Design the rod of a double-acting hydraulic cylinder that tilts the column of a log arm. Each arm has two such cylinders; 80 rods a year.

- Gland: 50 mm bore with a U-cup seal and a wiper. The stroke is 179 mm.
- Piston: 50 mm long, bore 32, with a 31 × 3 O-ring in the bore that seals on the rod, clamped against a shoulder on the rod by an M30 × 2 locking nut 32.6 mm high.
- Far end: a steel neck with a socket 30 mm in diameter and 13 deep, to be joined for good. From the piston's shoulder to the neck's face: 286 mm.
- Loads: 50 kN of push, 31 kN of pull, reversing with every lift.
- Largest length between the cylinder's pins: 764 mm.
- Rain, bark and grit reach the exposed rod.

The seals need a hard, smooth surface that doesn't rust, and the ends need a thread and a weld. C45 bar, turned at both ends, threaded, ground and hard-chromed, gives all of that, but it cracks if it is welded cold. The neck's end is therefore preheated to about 250 °C, welded with low-hydrogen filler and left to cool slowly, and the chrome is kept off the place of the weld.

The body is 49.92 mm in diameter and 286 long. Buckling is no concern: π² × 210,000 × 304,800 / 764² is about 1,080 kN, against 50.

The piston sits on a 31.95 mm seat against the shoulder, which bears at about 50,000 / 950 = 53 MPa. Between seat and thread a rounded relief of 3 mm radius goes down to 27 mm. It lets the threading tool run out and avoids a sharp notch under reversing load; 31 kN there gives 54 MPa. The thread is 35 mm long, so the nut engages fully.

The piston's O-ring is 31 mm inside and has to slide over the seat's edge at the relief. A square edge there stands about 0.5 mm into the ring all round, so it can cut it. The seat therefore begins with a smooth lead-in of 20° × 2.5 mm, which starts at 30.1 mm, so that a ring made 0.3 mm small rides up it too.

A spigot of 29.9 × 12 mm centres the neck for welding. The body's edges have 1 mm chamfers.

The part in build123d (millimetres):

```python
"""Tilt rod."""

from collections import namedtuple
from functools import cache
from build123d import *

PIN_PLAY = 0.08
Size = namedtuple("Size", "name bore rod tube cap collar flats ports circle screws screw eye cap_l spigot pocket collar_l socket nose throat flange piston seat nut neck out cord")
LARGE = Size("80", 80, 50, 100, 112, 122, (50, 57), (26, 44), 102, 12, 8, 70, 58, 6, (68, 44), 95, 34, 18, 84, 15, 50, 32, 30, (68, 45), 15, 4)
SMALL = Size("50", 50, 30, 60, 72, 78, (34, 36), (16, 22), 65, 6, 6, 26, 32, 4, (38, 27), 46, 12, 8, 53, 12, 28, 22, 20, (0, 0), 14, 3)
Ram = namedtuple("Ram", "name size face stop push pull")
TILT = Ram("Tilt", LARGE, 455, 0, 8, 8)
LIFT = Ram("Lift", LARGE, 1145, 0, 5, 5)
PILOT_PLAY = 0.05
NUT_THREAD = {36: (2, 39, 3), 30: (2, 35, 3), 24: (2, 31, 3), 20: (1.5, 26, 3)}  # pitch, length and the radius of its relief
RING_LEAD_IN = (3.74, 5.14)  # on the diameter, and long: 20 degrees from the middle of the relief, which leaves 2.5 of its length
ROD_NOSE = 8  # only for rods of the SMALL size, which end in a cone of 45 degrees with this nose; the tilt rod has a spigot instead
ROD_SPIGOT = (30, 12)
STUD_THREAD = (24, 2, 36)
STUD_PILOT = 12
Round = namedtuple("Round", "outside inside grooves grooves_in coves", defaults=((), (), (), ()))


def stepped(z, *steps, edge=0.5, bore=False):
    """The (d, z) of a shaft or bore made of steps (d, length), with every sharp corner chamfered."""
    points, sign = [], -1 if bore else 1
    for k, (d, length) in enumerate(steps):
        sharp = [d and (not 0 <= n < len(steps) or sign * (d - steps[n][0]) >= 4 * edge) for n in (k - 1, k + 1)]
        points += [(d - 2 * edge * sign, z), (d, z + edge)] if sharp[0] else [(d, z)]
        z += length
        points += [(d, z - edge), (d - 2 * edge * sign, z)] if sharp[1] else [(d, z)]
    return points


def bored(z, *steps, edge=0.5):
    return stepped(z, *steps, edge=edge, bore=True)


def turned(shape):
    z0, z1, big = shape.outside[0][1], shape.outside[-1][1], max(d for d, _ in shape.outside)
    with BuildPart() as part:
        with BuildSketch(Plane.XZ):
            Polygon(*[(d / 2, z) for d, z in shape.outside], (0, z1), (0, z0), align=None)
            if shape.inside:
                hollow = [(d / 2, z) for d, z in shape.inside if d]
                Polygon(*hollow, (0, hollow[-1][1]), (0, hollow[0][1]), align=None, mode=Mode.SUBTRACT)
            for d, z, width in shape.grooves:
                with Locations((d / 2, z)):
                    Rectangle(big, width, align=Align.MIN, mode=Mode.SUBTRACT)
            for d, z, width in shape.grooves_in:
                with Locations((0, z)):
                    Rectangle(d / 2, width, align=Align.MIN, mode=Mode.SUBTRACT)
            for d, z, radius in shape.coves:
                with Locations((d / 2, z)):
                    SlotOverall(big, 2 * radius, align=(Align.MIN, Align.CENTER), mode=Mode.SUBTRACT)
        revolve(axis=Axis.Z)
    return part.part


def tube_span(ram):
    s = ram.size
    return s.eye + s.cap_l, ram.face - s.flange - s.collar_l + s.socket


def rod_length(ram):
    """From the piston's shoulder to the neck."""
    return ram.face + ram.size.out - tube_span(ram)[0] - ram.size.spigot - ram.size.piston


def piston_end(s, *rest, pilot=0):
    """The thread for the nut, its rounded relief and the piston's seat with a lead-in for the O-ring, up to z = 0, and the steps that follow."""
    pitch, length, radius = NUT_THREAD[s.nut]
    outside = stepped(-s.piston - length, (s.nut, length + radius), (s.seat - PILOT_PLAY, s.piston - radius + pilot), *rest, edge=1)
    (seat, middle), (drop, run) = outside[3], RING_LEAD_IN  # the seat's first point lies in the middle of the relief
    outside[3:4] = [(seat - drop, middle), (seat, middle + run)]
    return Round(outside, coves=[(s.nut - 1.5 * pitch, radius - s.piston, radius)])


def rod_shape(ram):
    s = ram.size
    steps = [(s.rod - PIN_PLAY, rod_length(ram)), *[(ROD_SPIGOT[0] - 0.1, ROD_SPIGOT[1])] * (s is not SMALL)]
    if ram is LIFT:  # not the tilt rod: a longer one, whose piston sits on a separate screwed-in stud
        return Round(stepped(0, *steps, edge=1), [*bored(0, (s.seat, STUD_PILOT))[:2], (s.seat, STUD_PILOT), (STUD_THREAD[0], STUD_PILOT), (STUD_THREAD[0], STUD_PILOT + STUD_THREAD[2] + 4)])
    shape = piston_end(s, *steps)
    if s is SMALL:
        diameter, length = steps[0]
        return shape._replace(outside=[*shape.outside[:-2], (diameter, length - (diameter - ROD_NOSE) / 2), (ROD_NOSE, length)])
    return shape


@cache
def make_tilt_rod():
    return turned(rod_shape(TILT))


result = make_tilt_rod()
```
